Three cross pins hold the two aluminium side plates of a track frame apart. Each pin's 12 mm end stands in a 12.2 mm hole in the outer plate, which is 4.8 mm thick, and stops 0.4 mm below the plate's outer face. An M8 x 20 socket cap screw with a 13 mm head goes into the pin's end, where the thread is 18 mm deep. Something has to pass the screw's clamping force, about 15 kN, to the plate.

The plate's edge comes within 18 mm of the nearest hole's centre, and a cover lies 32 mm above the plate. The spot is in plain view, wet and muddy. Yearly need: 360.

A 13 mm head over a 12.2 mm hole would rest on a rim of only 0.4 mm and pull into the aluminium. A thick round boss under it spreads the load.

At 24 mm outside it stays 6 mm inside the plate's edge. Between the hole and its chamfer it bears on about 300 mm², so 15 kN makes 50 MPa, which 6061 plate stands easily.

It is 6 mm thick, so that it does not dish over the hole. Of the 20 mm screw, 13.6 mm then goes into the pin. The bore is 9 mm, for clearance.

Free-cutting steel bar is drilled and parted off, with 0.5 mm chamfers on both outer edges, then zinc plated against rust.

The model, in CadQuery:

```python
"""Tie boss."""

import cadquery as cq

CLEAR = {3: 3.4, 4: 4.5, 5: 5.5, 6: 6.6, 8: 9, 10: 11}  # clearance holes
BREAK = 0.5  # lead-in chamfer
TIE_BOSS = (24, 6)


def sleeve(bore, outside, long):
    return (
        cq.Workplane("XY")
        .circle(outside / 2)
        .extrude(long)
        .faces("<Z or >Z")
        .edges()
        .chamfer(BREAK)
        .faces(">Z")
        .workplane(origin=(0, 0, long))
        .hole(bore)
    )


result = sleeve(CLEAR[8], *TIE_BOSS)
```
